This gear takes the forearm-roll motor's torque to a wheel that lies well beyond the end of the motor's shaft.

All distances are from the motor's flange face, along its shaft:
- Shaft: 14 mm diameter, from a 20 mm shoulder at 5 mm to its end at 24 mm. It has a 5 × 5 × 16 mm key centred at 14.5 mm and an M5 thread in its end.
- Wheel: 72 teeth, module 1.5, 20°, 12 mm wide, from 55 to 67 mm, on an axis 75 mm away. The pair needs 0.15 mm of play.
- Another wheel, 96 mm across, turns on that same axis from 38 to 50 mm.
- The casting leaves a 51 mm bore round the gear, ending at 72 mm.

Torque is 4 N m steady and 9 N m peak, reversing, at up to 4,000 rpm in grease. Yearly need: 1,000.

The centre distance settles the teeth: 2 × 75 / 1.5 − 72 = 28. They run from 54 to 68 mm, 1 mm past the wheel on each side. Peak tooth force is 9 / 0.021 = 430 N.

The shaft ends 30 mm short of the teeth, so the gear is a long sleeve. Its 28 mm neck leaves 13 mm to the neighbouring wheel. The 14 mm bore ends at 25 mm, 1 mm past the shaft. A thick washer under an M5 screw therefore bears on the gear and clamps it against the shaft's shoulder, while the key carries the torque. Beyond that the bore opens to 21 mm, to let in a 20 mm washer and the screw.

The neck's wall there is 3.5 mm. Peak torque twists it to 9,000 / 2,950 = 3 MPa.

I turn and hob it in 16MnCr5, carburise it for reversing tooth loads, and grind the bore and flanks.

CAD program (CadQuery, mm):

```python
"""J4 pinion."""

from math import acos, cos, pi, radians, sin, tan
import cadquery as cq

ELBOW_FRONT = 80
WHEEL_X = 135
WHEEL_W = 12

# AC servo motor; z runs along the shaft from the flange's face
SHAFT, REACH = 14, 24
SHOULDER = 5  # of every motor's shaft

# DIN 6885 parallel key, and the depth of its keyway
KEY_WIDTH, IN_HUB = 5, 2.3

# Spur gear: the stretch that has teeth, and the play of its mesh
MODULE, TEETH = 1.5, 28
END = WHEEL_X + WHEEL_W + 1 - ELBOW_FRONT
WIDTH, HUB, RECESS = 14, 28, 21
BACKLASH = 0.15


def pinion(module, teeth, end, width, hub, recess):
    """The steps of the turned blank, as diameters and heights."""
    tip, floor = module * (teeth + 2), REACH + 1
    return ((SHAFT + 1, SHOULDER), (hub, SHOULDER), (hub, end - width), (tip, end - width), (tip, end - 1), (tip - 2, end),
            (recess, end), (recess, floor), (SHAFT, floor), (SHAFT, SHOULDER + 0.5))


def section(steps):
    """Half the section of a turned shape."""
    return cq.Workplane("XZ").polyline([(d / 2, z) for d, z in steps]).close()


def hub_keyway(d, width, in_hub):
    return cq.Workplane("XY").box(d / 2 + in_hub, width, 400, centered=(False, True, True))


def flank(module, teeth, backlash):
    """Radius and half angle of a 20 degree involute tooth at its root, the start and middle of its flank, and its tip."""
    pitch = module * teeth / 2
    base, root, tip = pitch * cos(radians(20)), pitch - 1.25 * module, pitch + module

    def half(r):
        pressure = acos(min(base / r, 1))
        return (pi - backlash / module) / 2 / teeth + tan(radians(20)) - radians(20) - tan(pressure) + pressure

    start = max(base, root + 0.2 * module)
    return [(r, half(r)) for r in (root, start, pitch, tip)]


def point(row, angle, side):
    return row[0] * cos(angle + side * row[1]), row[0] * sin(angle + side * row[1])


def toothed(sketch, teeth, rows):
    """The outline of all teeth."""
    sketch = sketch.moveTo(*point(rows[0], 0, -1))
    for k in range(teeth):
        rise, fall = ([point(row, 2 * pi * k / teeth, side) for row in rows] for side in (-1, 1))
        if k > 0:
            sketch = sketch.lineTo(*rise[0])
        sketch = (
            sketch.lineTo(*rise[1])
            .threePointArc(rise[2], rise[3])
            .lineTo(*fall[3])
            .threePointArc(fall[2], fall[1])
            .lineTo(*fall[0])
        )
    return sketch.close()


rim = cq.Workplane("XY", origin=(0, 0, END - WIDTH)).circle(MODULE * TEETH)
gaps = toothed(rim, TEETH, flank(MODULE, TEETH, BACKLASH)).extrude(WIDTH)

result = (
    section(pinion(MODULE, TEETH, END, WIDTH, HUB, RECESS))
    .revolve(360, (0, 0), (0, 1))
    .cut(hub_keyway(SHAFT, KEY_WIDTH, IN_HUB))
    .cut(gaps)
)
```
